This part joins the arms, legs and electronics of a crop-spraying drone, 1,000 a year. Measured from the centre of the arm plane, six aluminium tubes, 30 mm outside and 27 inside, run out every 60°, the first along +x. They start 75 mm out and have vertical 4.2 mm holes at 100 and 140 mm; each is lifted with 117 N at 702 mm. Four leg flanges seat 32 mm below the plane, centred at x ±81, y ±65 mm. Each has M4 holes 10 mm inboard and 14 mm outboard of that centre, at ±20 mm in y, and takes 383 N upward, 186 mm farther out, on landing. A 112 x 96 mm power board with M3 holes at x ±41, y ±25 mm sits sheltered in the middle, with a way for leads into every tube and out through the floor. An electronics plate with holes at x ±26, y ±86 mm lies on top. A canopy covers both, held by six M3 screws midway between the arms, 10 mm above the plane. The outer wall also carries two aerials at -30° and -150° and a camera panel at -90°, all 16 mm below the plane, and a status lamp at 90°, 10 mm below it. Folded arms pass 220 mm from the centre. We can't run mould cores at odd angles.

Arms, legs and boards all meet here, so I make one injection moulding in glass-filled nylon. A 3 mm deck at mid-height carries thin ribs above and below, 64 mm deep in all, round a central well for the power board.

Six radial sockets would need slides at odd angles. Each tube lies instead in two half-round saddles, one under its inner end and one over its outer part, which is how thrust presses it. The mould then simply opens and shuts, and a jig bores the saddles to 30.1 mm. The outer saddle takes 117 × 562 / 43 + 117 = 1.6 kN, about 1.3 MPa over 30 x 41 mm.

The tube stops on the well's wall, and a 27 mm way leads its wires through. Sixteen bosses, 11 mm across, have 5.6 mm holes for brass M4 inserts over the leg flanges. A hard landing pulls each inner insert with up to 383 × (186 − 14) / 24 / 2 = 1.4 kN, which is to be tested. The corners, 331 mm across, clear the folded arms.

The part in CadQuery (millimetres):

```python
"""Centre body."""

import math
import cadquery as cq

ARMS = 6
ARM_STEP = 360 / ARMS
ARM_Z = 590
DRAFT = 0.6
DRILL_POINT = 0.3  # length of a 118 degree point, in diameters
BODY_ARM_FACE, BODY_FACET = 162, 157
BODY_HALF, BODY_LEAN, BODY_WALL = 32, 3, 4
DECK, RIB = 3, 1.3
RING_RIBS = (100, 120, 140)
CHANNEL_RIB = 18
WELL, WELL_WALL = 72, 2.6
ROOT_BOLTS, ROOT_GRIP = (100, 140), 19.3
SOCKET_D, SOCKET_END, CABLE_WAY = 30.1, 75.2, 27
SADDLE_WALL, SADDLE_STOCK, RUN_OUT = 2.5, 0.3, 3  # the drill runs out in a relief before the well's wall, on which the tube stops
TRAY_HOLES = [(x, y) for x in (-26, 26) for y in (-86, 86)]
POWER_BOARD_Z = -21
POWER_BOARD_HOLES = [(x, y) for x in (-41, 41) for y in (-25, 25)]
MAIN_HOLE = 28
LEAD_HOLE = 17
LEAD_HOLE_Y = 60
FITTING_Z = -16
AERIAL_FACETS = (-30, -150)
AERIAL_HOLE_R = 137
REAR_FACET, STATUS_RISE, REAR_FLUTES = 90, 6, 8
PANEL_SCREW_X = 28
CANOPY_GAP = 0.5
CANOPY_LEAN = 1
CANOPY_SCREW_Z = 10
LEG_LEAN = 19
LEG_Y = 65
SKID_X = 267
FOOT_D = 35
SKID_Z = FOOT_D / 2
LEG_REACH = (ARM_Z - BODY_HALF - SKID_Z) / math.cos(math.radians(LEG_LEAN))
LEG_TOP_X = SKID_X - LEG_REACH * math.sin(math.radians(LEG_LEAN))
LEG_SCREWS = [(x, y) for x in (-10, 14) for y in (-20, 20)]
LEG_INSERT_D = 5.6


def slope(degrees):
    return math.tan(math.radians(degrees))


def both_sides(half):
    return [*half, *[(-x, y) for x, y in reversed(half)]]


def turn(degrees):
    """A turn about the body's axis."""
    return cq.Location((0, 0, 0), (0, 0, 1), degrees)


def pins(spots, d, start, end, draft=0):
    """Round bodies at spots of the plan: d across at start, narrowing by the draft toward end."""
    way, length = cq.Vector(0, 0, math.copysign(1, end - start)), abs(end - start)
    bases = [cq.Vector(x, y, start) for x, y in spots]
    if draft:
        return [cq.Solid.makeCone(d / 2, d / 2 - length * slope(draft), length, b, way) for b in bases]
    return [cq.Solid.makeCylinder(d / 2, length, b, way) for b in bases]


def drilled(mouth, d, depth):
    """The room that a twist drill leaves under a place whose z points out of the work."""
    section = [(0, 1), (d / 2, 1), (d / 2, -depth), (0, -depth - DRILL_POINT * d)]
    return cq.Workplane("XZ").polyline(section).close().revolve(360, (0, 0), (0, 1)).val().moved(mouth)


def inset(points, by):
    """An anticlockwise polygon with every side moved inward."""
    moved = []
    for a, b, c in zip(points[-1:] + points, points, points[1:] + points[:1]):
        u, v = (cq.Vector(b) - cq.Vector(a)).normalized(), (cq.Vector(c) - cq.Vector(b)).normalized()
        step = cq.Vector(-u.y - v.y, u.x + v.x, 0) * (by / (1 + u.dot(v)))
        moved.append((b[0] + step.x, b[1] + step.y))
    return moved


def outline(points):
    return cq.Wire.makePolygon([cq.Vector(p) for p in points], close=True)


def faceted(points, levels):
    """A solid of flat facets: the polygon at each (height, inset)."""
    rings = [[(x, y, z) for x, y in inset(points, by)] for z, by in levels]
    wires = [outline(r) for r in (rings[0], rings[-1])]
    wires += [outline([a[k - 1], a[k], b[k], b[k - 1]]) for a, b in zip(rings, rings[1:]) for k in range(len(a))]
    return cq.Solid.makeSolid(cq.Shell.makeShell([cq.Face.makeFromWires(w) for w in wires]))


def oblong(x0, x1, y0, y1):
    return [(x0, y0), (x1, y0), (x1, y1), (x0, y1)]


def polar(r, degrees):
    return (r * math.cos(math.radians(degrees)), r * math.sin(math.radians(degrees)))


CENTRE = [(0, 0)]
FACETS = [ARM_STEP * (k + 0.5) for k in range(ARMS)]


def on_lower_wall(angle):
    """A place on a facet of the body below the canopy: z outward, x downward."""
    return turn(angle) * cq.Location((BODY_FACET + FITTING_Z * slope(BODY_LEAN), 0, FITTING_Z), (0, 1, 0), 90 + BODY_LEAN)


def on_canopy_seat(angle):
    """Where a canopy screw enters the body: z outward."""
    return turn(angle) * cq.Location((BODY_FACET + CANOPY_GAP - CANOPY_SCREW_Z * slope(CANOPY_LEAN), 0, CANOPY_SCREW_Z), (0, 1, 0), 90 - CANOPY_LEAN)


STATUS_SEAT = on_lower_wall(REAR_FACET) * cq.Location((-STATUS_RISE, 0, 0))
LEG_BOSSES = [(s * (LEG_TOP_X + x), s * (leg_y + y)) for s in (1, -1) for leg_y in (-LEG_Y, LEG_Y) for x, y in LEG_SCREWS]


def twelve_sides(arm_face, facet):
    """The body's plan: six faces square to the arms and six facets between them."""
    half = 2 * facet - math.sqrt(3) * arm_face
    corner, spread = math.hypot(arm_face, half), math.degrees(math.atan2(half, arm_face))
    return [polar(corner, ARM_STEP * k + s * spread) for k in range(ARMS) for s in (-1, 1)]


BODY_PLAN = twelve_sides(BODY_ARM_FACE, BODY_FACET)
BODY_BORES = [(turn(ARM_STEP * k) * cq.Location((BODY_ARM_FACE, 0, 0), (0, 1, 0), 90), d, BODY_ARM_FACE - r) for k in range(ARMS) for d, r in ((SOCKET_D, SOCKET_END + RUN_OUT / 2), (CABLE_WAY, WELL - 3))]
BODY_BORES += [(on_canopy_seat(a), 4, 6) for a in FACETS] + [(on_lower_wall(a), 6, 18) for a in AERIAL_FACETS] + [(STATUS_SEAT, 6.1, 18)]
BODY_BORES += [(on_lower_wall(-90) * cq.Location((0, y, 0)), d, depth) for y, d, depth in ((-PANEL_SCREW_X, 2.4, 12), (0, 10, 6), (PANEL_SCREW_X, 2.4, 12))]


def well_form():
    return faceted(twelve_sides(WELL, WELL), [(DECK - BODY_HALF, 2 * BODY_HALF * slope(DRAFT)), (BODY_HALF, 0)])


def corners(face):
    """The corners of a flat face, anticlockwise."""
    ends = [(e.startPoint(), e.endPoint()) for e in face.outerWire()]
    p = [min(a, key=lambda v: min((v - w).Length for w in b)).toTuple()[:2] for a, b in zip(ends, ends[1:] + ends[:1])]
    return p if sum(a[0] * b[1] - a[1] * b[0] for a, b in zip(p, p[1:] + p[:1])) > 0 else p[::-1]


def rib_cells():
    """The pockets between the ribs, as anticlockwise polygons."""
    cells = cq.Sketch().face(outline(inset(BODY_PLAN, BODY_WALL)))
    for r in reversed(RING_RIBS):
        cells = cells.face(outline(twelve_sides(r + RIB / 2, r + RIB / 2)), mode="s")
        cells = cells.face(outline(twelve_sides(r - RIB / 2, r - RIB / 2)))
    channel_ribs = [turn(ARM_STEP * k) * cq.Location((120, y, 0)) for k in range(ARMS) for y in (CHANNEL_RIB, -CHANNEL_RIB)]
    facet_ribs = [turn(a) * cq.Location(((RING_RIBS[-1] + WELL) / 2, 0, 0)) for a in FACETS]
    cells = (
        cells.face(outline(twelve_sides(WELL + WELL_WALL, WELL + WELL_WALL)), mode="s")
        .push(channel_ribs)
        .rect(110, RIB, mode="s")
        .reset()
        .push(facet_ribs)
        .rect(RING_RIBS[-1] - WELL, RIB, mode="s")
        .reset()
    )
    return [corners(f) for f in cells]


def in_channel(cell, k):
    """Whether a cell lies between the two ribs along an arm."""
    u, v = polar(1, ARM_STEP * k)
    return all(x * u + y * v > 0 and abs(y * u - x * v) < CHANNEL_RIB for x, y in cell)


SADDLES = [(-1, WELL + 1, RING_RIBS[1]), (1, RING_RIBS[1], BODY_ARM_FACE - 1)]
SADDLE_R, LEAD_FACETS = SOCKET_D / 2 - SADDLE_STOCK, (*AERIAL_FACETS, REAR_FACET)


def round_the_body(shapes):
    return [shape.moved(turn(ARM_STEP * k)) for k in range(ARMS) for shape in shapes]


def saddle_hollow(r, side):
    """A half round along the first arm, open through the deck."""
    opening = both_sides([(r + 0.05, -side * DECK / 2), (20, -side * DECK / 2), (20, -side * 40)])
    return (
        cq.Workplane("YZ")
        .moveTo(-r, 0)
        .threePointArc((0, side * r), (r, 0))
        .polyline(opening, includeCurrent=True)
        .close()
        .extrude(200)
    )


def channel_pockets(cells):
    """The pockets along the first arm: on a saddle's back, and from the other side through the deck into its hollow."""
    bolts, pockets = [(r, 0) for r in ROOT_BOLTS], []
    back = (
        cq.Workplane("YZ")
        .circle(SOCKET_D / 2 + SADDLE_WALL)
        .extrude(200)
        .union(cq.Workplane("YZ").rect(2 * CHANNEL_RIB, CHANNEL_RIB).extrude(200))
    )
    for cell in cells:
        side = next(s for s, start, end in SADDLES if start < cell[0][0] < end)
        relief = saddle_hollow(SOCKET_D / 2 + SADDLE_STOCK, side).intersect(
            faceted(oblong(WELL, SOCKET_END + RUN_OUT, -25, 25), [(side * 16, 0.6), (-side * BODY_HALF, 0)])
        )
        behind = cq.Workplane(obj=faceted(cell, [(side * DECK / 2, BODY_HALF * slope(DRAFT)), (side * BODY_HALF, 0)])).cut(back)
        through = saddle_hollow(SADDLE_R, side).union(relief).intersect(
            faceted(cell, [(side * 16, (BODY_HALF + 16) * slope(DRAFT)), (-side * BODY_HALF, 0)])
        )
        pockets += behind.val().cut(*pins(bolts, 12.5, 0, side * BODY_HALF, draft=DRAFT)).Solids()
        pockets += through.val().cut(*pins(bolts, 12.8, side * 16, -side * BODY_HALF, draft=DRAFT)).Solids()
    return pockets


def group(solids):
    return cq.Workplane().newObject(solids)


lean, floor = BODY_HALF * slope(BODY_LEAN), DECK - BODY_HALF
bolts = [polar(r, ARM_STEP * k) for k in range(ARMS) for r in ROOT_BOLTS]
bosses = [*pins(LEG_BOSSES, 11, 0, -BODY_HALF, draft=DRAFT), *pins(TRAY_HOLES, 8.6, 0, BODY_HALF, draft=DRAFT),
          *pins([(x, 5.5 - BODY_FACET) for x in (-PANEL_SCREW_X, PANEL_SCREW_X)], 7, 0, -BODY_HALF, draft=DRAFT),
          *[faceted(oblong(AERIAL_HOLE_R - 6.5, BODY_FACET - 3, -6.2, 6.2), [(0, 0), (-BODY_HALF, 0.35)]).moved(turn(a)) for a in LEAD_FACETS]]
cells = rib_cells()
rooms = [faceted(cell, [(s * DECK / 2, BODY_HALF * slope(DRAFT)), (s * BODY_HALF, 0)])
         for cell in cells if not any(in_channel(cell, k) for k in range(ARMS)) for s in (1, -1)]
spots, pockets = [boss.Center() for boss in bosses], []
for pocket in rooms + round_the_body(channel_pockets([cell for cell in cells if in_channel(cell, 0)])):
    box = pocket.BoundingBox()
    near = [b for b, c in zip(bosses, spots) if box.center.z * c.z > 0 and box.xmin - 7 < c.x < box.xmax + 7 and box.ymin - 7 < c.y < box.ymax + 7]
    pockets += [part for part in (pocket.cut(*near) if near else pocket).Solids() if part.Volume() > 250]

seat = faceted(oblong(BODY_FACET - 2, BODY_FACET + CANOPY_GAP, -6, 6), [(0, 0), (16, 16 * slope(CANOPY_LEAN))])
body = (
    cq.Workplane(obj=faceted(BODY_PLAN, [(-BODY_HALF, lean), (0, 0), (BODY_HALF, lean)]))
    .cut(well_form())
    .union(group([seat.moved(turn(a)) for a in FACETS]))
    .union(group(pins(POWER_BOARD_HOLES, 8, floor, POWER_BOARD_Z, draft=1)))
)

# cored: bolt holes with their counterbores and nut traps, seats of the inserts, cable ways
trap = faceted([polar(4.15, 60 * k) for k in range(6)], [(-BODY_HALF, -0.15), (-ROOT_GRIP, 0)])
holes = [*pins(bolts, 8, BODY_HALF, ROOT_GRIP, draft=DRAFT), *[trap.moved(cq.Location((x, y, 0))) for x, y in bolts],
         *pins(bolts, 4.7, ROOT_GRIP, 0, draft=DRAFT), *pins(bolts, 4.7, -ROOT_GRIP, 0, draft=DRAFT),
         *pins(LEG_BOSSES, LEG_INSERT_D + 0.8, -BODY_HALF, 0.4 - BODY_HALF, draft=45), *pins(LEG_BOSSES, LEG_INSERT_D, 0.4 - BODY_HALF, 9 - BODY_HALF),
         *pins(LEG_BOSSES, 4.6, 9 - BODY_HALF, -DECK / 2, draft=DRAFT),
         *pins(TRAY_HOLES, 4, BODY_HALF, BODY_HALF - 6), *pins(TRAY_HOLES, 3.7, BODY_HALF - 6, DECK / 2, draft=DRAFT),
         *pins(POWER_BOARD_HOLES, 4, POWER_BOARD_Z, floor), *pins(CENTRE, MAIN_HOLE, -BODY_HALF, floor),
         *pins([(0, -LEAD_HOLE_Y), (0, LEAD_HOLE_Y)], LEAD_HOLE, -BODY_HALF, floor),
         *pins([polar(AERIAL_HOLE_R, a) for a in LEAD_FACETS], 9.4, BODY_HALF, floor, draft=DRAFT),
         *[faceted(oblong(147.2, 150.6, -4.6, 4.6), [(-BODY_HALF, 0), (-DECK / 2, 0.3)]).moved(turn(a)) for a in LEAD_FACETS]]
flute = faceted(oblong(-3, 3, BODY_FACET - lean - 0.7, BODY_FACET + 2), [(-BODY_HALF, 0), (12 - BODY_HALF, 0.2)])
holes += [flute.moved(cq.Location((8.5 * (k - (REAR_FLUTES - 1) / 2), 0, 0))) for k in range(REAR_FLUTES)]
body = body.cut(group(holes))

# the six sockets are moulded as saddles and bored to size instead of drawn by slanted slides
body = body.cut(group([drilled(*bore) for bore in BODY_BORES]))

result = body.cut(group(pockets))
```
